Four hand locks on a weight bench each have a spring-loaded pin that enters a hole in the inner of two tubes that slide on each other. This part houses the pin and clamps the inner tube. Distances are from the inner tube's face.

1. It screws through an M16 x 1.5 nut, 14.8 mm long with its pilot, whose outer end is up to 20.5 mm away. Its nose presses on the tube.
2. The pin is 10 mm thick for 8 mm inside the part, then 7.6 mm, and 6 mm from 19.3 mm outward. Its pull must end after 12 mm.
3. A spring 9.7 mm across, 22.6 mm long as fitted, pushes on the 10 mm portion.
4. A plastic head on the pin's tail turns the part by a hexagonal socket, 19.5 mm across flats. The socket reaches in to 30 mm when the pin is home, and must engage by 5 mm.
5. The pin takes 4.8 kN sideways at the tube's wall, which is up to 3 mm thick.
6. We need 80,000 a year.

This is a hollow screw, and the side load decides its steel. The load acts about 7 mm beyond the nut, which makes 35 N m on a thread root of 14.2 mm with a 10.2 mm bore: 170 MPa. Boron bolt steel, hardened to class 8.8, has ample reserve.

The thread runs 22 mm from the nose, past the nut's outer end. Beyond a short neck is a hexagon 19 mm across flats, which ends at 35 mm, so the socket catches its last 5 mm.

Inside, the 10.2 mm bore guides the pin and holds the spring. It ends 30.5 mm deep in a cone with a 6.5 mm hole. The pin's 6 mm tail passes through, while its 7.6 mm step meets the cone after 12 mm of pull. The same shoulder backs the spring.

At 80,000 a year the blank is cold headed with its hexagon, and the thread is rolled. It is then drilled, hardened and zinc plated.

The part in FreeCAD (millimetres):

```python
"""Knob barrel. A hollow screw that guides the pin; its nose at z = 0 clamps the inner tube."""

import math

import FreeCAD as App
import Part
from FreeCAD import Vector

barrel_d = 16
barrel_thread = 22
barrel_core = 15
barrel_head = 24
barrel_len = 35
barrel_flats = 19
barrel_bore, barrel_depth, barrel_eye = 10.2, 30.5, 6.5
drill_cone = 0.6  # rise of a drill's point per mm of radius

bore, eye = barrel_bore / 2, barrel_eye / 2

corner = barrel_flats / 2 / math.cos(math.pi / 6)
hexagon = Part.makePolygon([
    Vector(corner * math.cos(i * math.pi / 3), corner * math.sin(i * math.pi / 3), barrel_head)
    for i in range(6)
] + [Vector(corner, 0, barrel_head)])
head = Part.Face(hexagon).extrude(Vector(0, 0, barrel_len - barrel_head))

cone_rise = drill_cone * (bore - eye)
cone_top = barrel_depth + cone_rise
drilling = Part.makeCylinder(bore, barrel_depth).multiFuse([
    Part.makeCone(bore, eye, cone_rise, Vector(0, 0, barrel_depth)),
    Part.makeCylinder(eye, barrel_len - cone_top, Vector(0, 0, cone_top)),
])

thread = Part.makeCylinder(barrel_d / 2, barrel_thread)
core = Part.makeCylinder(barrel_core / 2, barrel_head - barrel_thread, Vector(0, 0, barrel_thread))

result = thread.multiFuse([core, head]).cut(drilling).removeSplitter()
Part.show(result)
```
